Each castor of our screw feeder needs a bracket under the frame. The hopper overhangs the frame, so the castors must stand outside its corners or the station tips too easily.

The frame's lower ring is 45 mm slotted profile. From its outer corner, the slots run 22.5 inside both outer faces and take M8 nuts. One rail runs through to the corner and the other butts against it at 45; seen from outside, the through rail is now on the left, now on the right, and one part has to fit everywhere. The castor's axis is 17.5 outside both faces. It has an M10 stem 15 long and a flange of 44 diameter that bears upward, and its wheel trails 30 from the axis in any direction. An 8 mm thick angle stands on the ring's outer faces, down to its underside.

With the hopper full, two castors may carry everything, and 150 N may press down right over one of them: 55 x 9.81 / 2 + 150 = 420 N. Yearly need: 800.

The castor's load acts outside the frame, so this plate is a short cantilever. The axis lies 17.5 x √2 = 24.7 from the corner, and the wheel can trail 30 further: 420 x 54.7 = 23,000 N mm. The ear is 49.5 wide where it leaves the corner. In 10 mm plate that makes 6 x 23,000 / (49.5 x 10²) = 28 MPa, far below what 6061-T6 bears.

The thread asks for the 10 mm. The M10 stem screws straight into the plate and gets one diameter of engagement, with no nut. The 5 mm of stem that comes out on top stands clear of the corner angle.

Inside the frame, two arms 105 long lie under the rails, each with a countersunk M8 hole under the slot, 85 from the corner. That distance gives the screws a long lever against the ear. The ear's outer corners have a 24 radius, which still backs the whole 44 flange and leaves no point at ankle height.

The plate is laser-cut, drilled, tapped and tumbled. It is symmetrical about the diagonal, so one part fits all corners.

The part in CadQuery (millimetres):

```python
"""Foot plate."""

import cadquery as cq

CLEAR = {3: 3.4, 4: 4.5, 5: 5.5, 6: 6.6, 8: 9, 10: 11, 12: 13.5}
SUNK_HEAD = 2.24  # ISO 10642: head over thread diameter
RAIL = 45
FOOT_T = 10
GUSSET = 105
GUSSET_SCREW = 85
GUSSET_HOLES = (-GUSSET_SCREW, -RAIL / 2), (-RAIL / 2, -GUSSET_SCREW)
CASTOR_OUT, OUTRIGGER = 17.5, 35  # the foot plates carry the castors outside the frame's corners, against the hopper's overhang

# (x, y, corner radius)
corners = [
    (0, -OUTRIGGER, 20),
    (CASTOR_OUT + OUTRIGGER, CASTOR_OUT, 24),
    (CASTOR_OUT, CASTOR_OUT + OUTRIGGER, 24),
    (-OUTRIGGER, 0, 20),
]

plate = (
    cq.Workplane("XY")
    .polyline(
        [(x, y) for x, y, _ in corners]
        + [(-GUSSET, 0), (-GUSSET, -RAIL), (-RAIL, -GUSSET), (0, -GUSSET)]
    )
    .close()
    .extrude(FOOT_T)
)
for x, y, radius in corners:
    plate = plate.edges(cq.selectors.NearestToPointSelector((x, y, FOOT_T / 2))).fillet(radius)

# countersunk from below, where the workplane's y points to -y
plate = (
    plate.faces("<Z")
    .workplane(origin=(0, 0, 0))
    .pushPoints([(x, -y) for x, y in GUSSET_HOLES])
    .cskHole(CLEAR[8], SUNK_HEAD * 8, 90)
)

# M10 for the castor
plate = (
    plate.faces(">Z")
    .workplane(origin=(0, 0, FOOT_T))
    .pushPoints([(CASTOR_OUT, CASTOR_OUT)])
    .hole(10)
)

result = plate
```
